This bracket carries the screen head of a transport robot on top of its mast. The mast is a rounded tube of 56 mm fore and aft by 96 mm across, with a 2.5 mm wall and four M6 threads in its end, 20 mm apart fore and aft and 76 mm across. The threads lie in ribs 11 mm wide, which stand in from the side walls to 32.5 mm from the middle and end flush with the tube. The head's back is a plane that leans 30 degrees from upright, rising toward the rear, and crosses the mast's axis 62 mm above its top. Its four M4 screws are centred on that point, 34 mm across by 54 mm up the slope. Two side plates, 48 mm apart, will brace the bracket. Cables pass from mast to head, and a plastic neck, 51.5 x 91.5 mm inside at its foot, slips over and wants centring. People push the robot by its head with about 100 N. Yearly need: 1,000.

Two planes 60 degrees apart have to be joined inside a narrow neck. A single 4 mm sheet of S355, laser cut and bent twice, gives both: a foot on the mast, a short riser at the front, and a leaf that lies against the head's back. Steel lets the side plates be welded on, and 4 mm gives the M4 screws a full diameter of thread.

The leaf is 48 mm wide, to fit between the side plates. The foot is 51 x 91 mm in outline with its front cut back, and so centres the neck with 0.25 mm of play.

Cables rise through a 28 mm wide opening in the foot and a 20 x 52 mm slot in the leaf, which stays at least 6.8 mm from each screw hole. Outside each hole, 5 mm of metal is left to the leaf's edge.

CAD program (build123d, mm):

```python
"""Head bracket. Its x runs aft from the mast's axis and its z up from the ground, so the mast's top is at z = 1030. MAST_X and HEAD_X count from the robot's middle."""

import math
from build123d import *

MAST_X = -388
MAST_D = 56
MAST_W = 96
MAST_R = 24
MAST_WALL = 2.5
MAST_TOP = 1030
PORTS = (20, 76)
HEAD_X, HEAD_Z, HEAD_TILT = -407, 1167, 30
HEAD_DEPTH = 54
LEAF_Y = -55
LEAF_SCREWS = (34, 54)
LEAF_W = 48
BRACKET_T = 4
CUT = Mode.SUBTRACT


def four(size, centre=(0, 0)):
    """The corners of a rectangular hole pattern."""
    return [(centre[0] + i * size[0] / 2, centre[1] + j * size[1] / 2) for i in (-1, 1) for j in (-1, 1)]


def rect(w, h, r=0, at=(0, 0)):
    with BuildSketch() as sketch:
        with Locations(at):
            RectangleRounded(w, h, r) if r else Rectangle(w, h)
    return sketch.face()


def span(x0, x1, y0, y1, r=0):
    return rect(abs(x1 - x0), abs(y1 - y0), r, ((x0 + x1) / 2, (y0 + y1) / 2))


def disc(d, at=(0, 0)):
    with BuildSketch() as sketch:
        with Locations(at):
            Circle(d / 2)
    return sketch.face()


def slot(length, d, at=(0, 0), angle=0):
    with BuildSketch() as sketch:
        with Locations(at):
            SlotOverall(length, d, rotation=angle) if length > d else Circle(d / 2)
    return sketch.face()


def outline(*points):
    """A polygon; a third number rounds that corner."""
    with BuildSketch() as sketch:
        Polygon(*[p[:2] for p in points], align=None)
        for x, y, r in (p for p in points if len(p) == 3):
            fillet(sketch.vertices().sort_by_distance((x, y, 0))[0], r)
    return sketch.face()


def mast_section(grow=0, at=(0, 0)):
    return rect(MAST_D + 2 * grow, MAST_W + 2 * grow, MAST_R + grow, at)


def pad(sketch, start, end, mode=Mode.ADD, along="z"):
    """Extrudes a sketch into the piece. Its coordinates are (x, y) along z, (x, z) along y and (y, z) along x."""
    plane, way = {"z": (Plane.XY, Vector(0, 0, 1)), "y": (Plane.XZ, Vector(0, 1, 0)), "x": (Plane.YZ, Vector(1, 0, 0))}[along]
    return extrude(Pos(way * min(start, end)) * (plane * sketch), amount=abs(end - start), dir=way, mode=mode)


def drill(d, points, start, end, along="z"):
    for point in points:
        pad(disc(d, point), start, end, CUT, along)


def folded(line, t, r):
    """The section of a bent sheet from the corners of its middle line."""
    points = [Vector(p) for p in line]
    ways = [(b - a).normalized() for a, b in zip(points, points[1:])]
    sides = {1: [], -1: []}
    for point, a, b in zip(points, [ways[0], *ways], [*ways, ways[-1]]):
        mitre, turn = Vector(-a.Y - b.Y, a.X + b.X) / (1 + a.dot(b)), a.cross(b).Z
        for side, corners in sides.items():
            p = point + mitre * (side * t / 2)
            corners.append((p.X, p.Y, r if turn * side > 0 else r + t) if abs(turn) > 1e-6 else (p.X, p.Y))
    return outline(*sides[-1], *sides[1][::-1])


def place(x, y, z, out=(0, 0, 1), across=None):
    """A place whose z points along out, and whose x points along across."""
    return Location(Plane((x, y, z), x_dir=across, z_dir=out))


HEAD = place(HEAD_X, 0, HEAD_Z, (-math.cos(math.radians(HEAD_TILT)), 0, math.sin(math.radians(HEAD_TILT))), (0, -1, 0))


def head_back_z(x, under=0):
    """The height of the head's back, or of a plane so far under it, at x from the mast's axis."""
    tilt = math.radians(HEAD_TILT)
    return HEAD_Z + ((x + MAST_X - HEAD_X) * math.cos(tilt) - HEAD_DEPTH - under) / math.sin(tilt)


HEAD_BRACKET_BEND = [(21, head_back_z(21, 2)), (-23, head_back_z(-23, 2)), (-23, MAST_TOP + 2), (MAST_D / 2 - MAST_WALL, MAST_TOP + 2)], BRACKET_T, 4

with BuildPart() as bracket:
    pad(mast_section(-MAST_WALL), MAST_TOP, MAST_TOP + BRACKET_T)  # centres the neck
    pad(span(-MAST_D, -16, -MAST_W, MAST_W), MAST_TOP, MAST_TOP + BRACKET_T, CUT)
    pad(folded(*HEAD_BRACKET_BEND), -LEAF_W / 2, LEAF_W / 2, along="y")
    drill(6.6, four(PORTS), MAST_TOP, MAST_TOP + BRACKET_T)
    pad(span(-10, 30, -14, 14, 6), MAST_TOP, MAST_TOP + BRACKET_T, CUT)
    leaf = Pos(-MAST_X, 0, 0) * HEAD * Pos(0, LEAF_Y, -HEAD_DEPTH)
    extrude([leaf * f for f in (slot(52, 20, (0, 3), 90), *[disc(4, p) for p in four(LEAF_SCREWS)])], amount=BRACKET_T + 1, both=True, mode=CUT)

result = bracket.part
```
